- Job: gives a small swimming robot a sealed, sunken seat for its switch panel. 150 a year.
- Datum: y from the tail axis toward the nose, z up from the hull axis.
- Shell: painted ABS, 80 mm diameter from y = 78 to 97, where an 18 mm wide aluminium band runs round it and across the tub, then swelling to 90 mm at y = 200. Its opening is centred on y = 136: 45.1 × 121.1 mm at z = 29, corners 6 mm, walls leaning outward 12°.
- Panel: 29 × 90 × 5 mm, corners 3 mm, centred on y = 142, top at z = 28. Six M3 × 10 screws at x = ±11, at −41.5, 0 and +41.5 mm from its centre.
- Under the panel, 12 mm stems at −33, −11 and +28 mm and a 6 mm lamp at +11 mm; wired plugs up to 21 × 6 mm must pass.
- Two cable clips with 12 × 12 mm adhesive pads sit on its sides at y = 176, z = 21.
- Leads that cross beneath it run below z = 13.
- Watertight at 1 m depth.

The tub must join the shell for good and seal against a panel that comes off. I mill it from ABS, the shell's own material, so that it can be solvent-welded. Its outline flares 12° like the opening, so pressing it in closes the weld gap all round. The rim follows the hull's surface.

The panel pocket is 31 × 92 mm, 1 mm wider than the panel on each side, with 3 mm walls whose flat outsides take the clips. The floor is 9 mm thick from z = 14 to 23. Holes for the screws' brass inserts go 5.8 mm deep and leave 3.2 mm, so no screw opens a leak.

Two oval windows, 36 × 14 mm, pass the stems and plugs. The floor left between them carries the middle screws. Round each runs a groove 2.1 mm wide and 1.15 mm deep, which squeezes a 1.5 mm O-ring by 23%. The grooves face up, so the rings stay put while the panel is lowered.

CAD program (CadQuery, mm):

```python
"""Panel tub."""

import math
import cadquery as cq

INSERT_D = 4
INSERT_HOLE = 5.8
SMALL_DEPTH = 1.15
SMALL_W = 2.1
EDGE = 0.5
HULL_D, WALL, STERN_D = 90, 3, 68
STERN_Y = 20
TAPER_Y = 200
JOINT_Y = 226
STERN_ARC = ((TAPER_Y - STERN_Y) ** 2 + ((HULL_D - STERN_D) / 2) ** 2) / (HULL_D - STERN_D)  # the taper runs out level
RECESS_W, RECESS_FROM, RECESS_TO, LEDGE_Z, RECESS_R, TUB_RIM = 40, 78, 194, 33, 3.5, 2.5
TUB_STEP = 29
TUB_BOTTOM = 14
TUB_TAPER = 12
PANEL_W, PANEL_L, PANEL_T, PANEL_Y, PANEL_TOP, PANEL_R, PANEL_GAP = 29, 90, 5, 142, 28, 3, 1
FLOOR_Z = PANEL_TOP - PANEL_T
PANEL_SCREWS = [(x, y) for x in (-11, 11) for y in (-41.5, 0, 41.5)]
WINDOW_W = 14
WINDOW_SPAN = 22
WINDOWS_AT = (-22, 22)
WINDOW_LAND = 16.3  # across the inner wall of the groove round each, on which its O-ring is stretched by 1%
BAND_FROM = 79
BAND_W = 18
BAND_R = 40
SEAT_RAMP = 6  # the band lies on a level seat, which runs out into the taper


def stern_r(y):
    return HULL_D / 2 - STERN_ARC + math.sqrt(STERN_ARC ** 2 - (TAPER_Y - y) ** 2)


def stern_y(r):
    return TAPER_Y - math.sqrt(STERN_ARC ** 2 - (STERN_ARC - HULL_D / 2 + r) ** 2)


def windows(width, z, height):
    """The ovals of the openings under the panel, or of their seals, extruded from z."""
    return (
        cq.Workplane(origin=(0, PANEL_Y, z))
        .pushPoints([(0, y) for y in WINDOWS_AT])
        .slot2D(WINDOW_SPAN + width, width, 90)
        .extrude(height)
    )


SEAT_FROM, SEAT_TO = stern_y(BAND_R), BAND_FROM + BAND_W + EDGE
RAMP_TO = SEAT_TO + SEAT_RAMP
STERN_MID, TAPER_MID = (STERN_Y + SEAT_FROM) / 2, (RAMP_TO + TAPER_Y) / 2


def recess(grow=0.0):
    """The recess from above, grown all round."""
    return (
        cq.Sketch()
        .rect(RECESS_W + 2 * grow, RECESS_TO - RECESS_FROM + 2 * grow)
        .vertices()
        .fillet(RECESS_R + grow)
        .reset()
    )


def panel_plan(grow=0.0):
    return (
        cq.Sketch()
        .rect(PANEL_W + 2 * grow, PANEL_L + 2 * grow)
        .vertices()
        .fillet(PANEL_R + grow)
        .reset()
    )


hull = (
    cq.Workplane("XY")
    .moveTo(0, STERN_Y)
    .lineTo(STERN_D / 2, STERN_Y)
    .threePointArc((stern_r(STERN_MID), STERN_MID), (BAND_R, SEAT_FROM))
    .lineTo(BAND_R, SEAT_TO)
    .lineTo(stern_r(RAMP_TO), RAMP_TO)
    .threePointArc((stern_r(TAPER_MID), TAPER_MID), (HULL_D / 2, TAPER_Y))
    .lineTo(HULL_D / 2, JOINT_Y)
    .lineTo(0, JOINT_Y)
    .close()
    .revolve(360, (0, 0, 0), (0, 1, 0))
)

RECESS_Y = (RECESS_FROM + RECESS_TO) / 2
tub = (
    cq.Workplane(origin=(0, RECESS_Y, TUB_STEP))
    .placeSketch(recess(TUB_RIM))
    .extrude(HULL_D / 2, taper=-TUB_TAPER)
    .intersect(hull)  # its rim lies flush with the shell
)
tub = tub.union(
    cq.Workplane(origin=(0, PANEL_Y, TUB_BOTTOM))
    .placeSketch(panel_plan(PANEL_GAP + WALL))
    .extrude(TUB_STEP - TUB_BOTTOM)
)
tub = tub.cut(cq.Workplane(origin=(0, RECESS_Y, LEDGE_Z)).placeSketch(recess()).extrude(HULL_D))
tub = tub.cut(cq.Workplane(origin=(0, PANEL_Y, FLOOR_Z)).placeSketch(panel_plan(PANEL_GAP)).extrude(HULL_D))

groove = windows(WINDOW_LAND + 2 * SMALL_W, FLOOR_Z, -SMALL_DEPTH).cut(windows(WINDOW_LAND, FLOOR_Z, -SMALL_DEPTH))
tub = tub.cut(windows(WINDOW_W, 0, HULL_D))
tub = tub.cut(groove)  # O-ring groove
tub = tub.cut(
    cq.Workplane(origin=(0, PANEL_Y, FLOOR_Z))
    .pushPoints(PANEL_SCREWS)
    .circle(INSERT_D / 2)
    .extrude(-INSERT_HOLE)
)

result = tub
```
